Holds the lower clamp for the hoses and the cable that run down a robot's tool axis to its vacuum gripper.

- Datum: tool axis, at the level of the tops of two gripper bars.
- The bars are 40 mm square aluminium tubes. They run level on both sides of the axis, with 400 mm between their inner faces.
- The pipe clamp stands on an M8 boss. Its bundle runs 40 mm from the face that it is screwed to, and must lie on the tool axis, 70 mm above the bars.
- The tool turns ±360°, and the leads twist and tug. Assume 100 N in any direction at the clamp.
- Hands and hoses come near its edges.
- One per gripper, 600 a year.

A flat plate on edge, welded between the bars, does this without a bend. I cut it by laser from 8 mm 6061-T6, the same family of metal as the bars.

The strip is 400 long and 40 high, so each end is welded over the bar's full height. In the middle a tongue rises to a rounded tip with a Ø9 hole, 70 mm above the bars. The plate's face stands 40 mm off the tool axis, which puts the bundle right on it.

A 100 N tug square to the plate bends the strip more than the tongue. With the strip's ends taken as free to turn, that is 10 N·m on 40 × 8² / 6 = 427 mm³, or 23 MPa. The tongue's 80 mm wide foot runs into the strip with 20 mm radii. The cut edges are broken by 0.3 mm on both sides, to spare hoses and hands.

The part in CadQuery (millimetres):

```python
"""Lead bridge, drawn flat: x runs from bar to bar, y up from the level of their tops, and z toward the tool axis, which lies at x = 0, z = 48."""

import math
import cadquery as cq

CLEAR = {3: 3.4, 4: 4.5, 5: 5.5, 6: 6.6, 8: 9, 10: 11, 12: 13.5, 16: 17.5, 20: 22, 24: 26}
EDGE_BREAK = 0.3  # on the open edges of blanks that are too large for the tumbler
FRAME_TOP = -390
TUBE = 40
CROSS_BARS = (-620, -220, 220, 620)
LEAD_CLAMP_Z = -320
CUP_PLATE = 8

LEAD_SPAN = CROSS_BARS[2] - TUBE / 2
CLAMP_Y = LEAD_CLAMP_Z - FRAME_TOP
BOSS_R = 16
FOOT_X = 40
FOOT_R = 20

# where the flank that rises from the foot touches the boss
turn = math.acos(BOSS_R / math.hypot(FOOT_X, CLAMP_Y)) - math.atan2(CLAMP_Y, FOOT_X)
touch_x = BOSS_R * math.cos(turn)
touch_y = CLAMP_Y + BOSS_R * math.sin(turn)

result = (
    cq.Workplane("XY")
    .moveTo(-LEAD_SPAN, -TUBE)
    .lineTo(LEAD_SPAN, -TUBE)
    .lineTo(LEAD_SPAN, 0)
    .lineTo(FOOT_X, 0)
    .lineTo(touch_x, touch_y)
    .threePointArc((0, CLAMP_Y + BOSS_R), (-touch_x, touch_y))
    .lineTo(-FOOT_X, 0)
    .lineTo(-LEAD_SPAN, 0)
    .close()
    .extrude(CUP_PLATE)
    .edges(cq.selectors.BoxSelector((-FOOT_X - 1, -1, -1), (FOOT_X + 1, 1, CUP_PLATE + 1)))
    .fillet(FOOT_R)
    # The break is left off screw holes
    .faces("|Z")
    .edges()
    .chamfer(EDGE_BREAK)
    .faces(">Z")
    .workplane(origin=(0, CLAMP_Y, 0))
    .hole(CLEAR[8])
)
```
